- One of four feet on which an 88 g drone stands and lands. In a 1 m fall one foot may take it all, 0.86 J.
- Datum: the lower end face of a round motor pod, 10.9 mm across, and its axis.
- Pod bore: 8.4 mm, straight for 2.4 mm, then narrowing to 8.1 mm at a ledge 5.7 mm up. The ledge has a 6.6 mm hole.
- Two 0.6 mm motor leads come down through that hole. They leave by 0.8 mm slits in the pod wall, 116° to either side of the outward direction, open from the end face to 3.4 mm up.
- The drone's lowest point hangs 0.8 mm below datum and needs at least 4 mm to the floor.
- Must stay in by itself, on smooth and rough floors.
- 800,000 a year.

A soft foot spares both pod and floor, so it is TPE, injection moulded in one piece with its own plug.

The dome is 6 mm high, which leaves 5.2 mm under the drone's lowest point. It flares to a 9.7 mm rim that covers the bore's mouth and stays inside the pod's outline.

The plug is 8.64 mm across, so the bore squeezes it by 0.12 mm all round, and a raised ring near the mouth adds another 0.1 mm. It is 5.6 mm long and ends 0.1 mm short of the ledge: in a hard landing the ledge backs it up, and the rim need not take everything.

The inside is hollow to within 2.4 mm of the ground. That softens the foot and gives the leads room to turn. Two notches, 1.6 mm wide, start 1.6 mm up the plug and let the leads out to the slits.

The model, in build123d:

```python
"""Foot."""

from build123d import *

WALL = 1.0
BASE = (Align.CENTER, Align.CENTER, Align.MIN)
POD_Z = 6
SLIT_ANGLE = 116
MOTOR_SEAT_Z = 12.7
FOOT_GRIP = 2.4
FOOT_D = 8.9
FOOT_RIM_D = 9.7
FOOT_FLARE = 25  # degrees round the dome, from which it runs straight out to its rim
FOOT_SEAT_D = 8.4
FOOT_SPIGOT = MOTOR_SEAT_Z - WALL - POD_Z - 0.1  # reaches the pod's ledge, which takes a hard landing


def turned(points):
    """A half section (radius, height) for revolving about z."""
    with BuildSketch(Plane.XZ) as section:
        with BuildLine():
            Polyline(*points, close=True)
        make_face()
    return section.sketch


r, barb = FOOT_SEAT_D / 2 + 0.12, FOOT_SEAT_D / 2 + 0.22
with BuildPart() as foot:
    with BuildSketch(Plane.XZ):
        with BuildLine():
            dome = EllipticalCenterArc((0, 0), FOOT_D / 2, POD_Z, start_angle=-90, arc_size=90 - FOOT_FLARE)
            Polyline(dome @ 1, (FOOT_RIM_D / 2, -0.3), (FOOT_RIM_D / 2, 0), (0, 0), dome @ 0)
        make_face()
    revolve(axis=Axis.Z)
    revolve(turned([(0, 0), (r, 0), (r, 0.6), (barb, 0.8), (r, 1.5), (r, FOOT_GRIP), (r - 0.4, FOOT_SPIGOT), (0, FOOT_SPIGOT)]), Axis.Z)
    revolve(turned([(0, -3.6), (1.4, -3.6), (2.7, -1), (2.9, FOOT_SPIGOT), (0, FOOT_SPIGOT)]), Axis.Z, mode=Mode.SUBTRACT)
    with Locations(*[Rot(0, 0, side * SLIT_ANGLE) * Pos(3.6, 0, 1.6) for side in (1, -1)]):  # notches for the leads
        Box(3, 1.6, FOOT_SPIGOT, align=BASE, mode=Mode.SUBTRACT)

result = foot.part
```
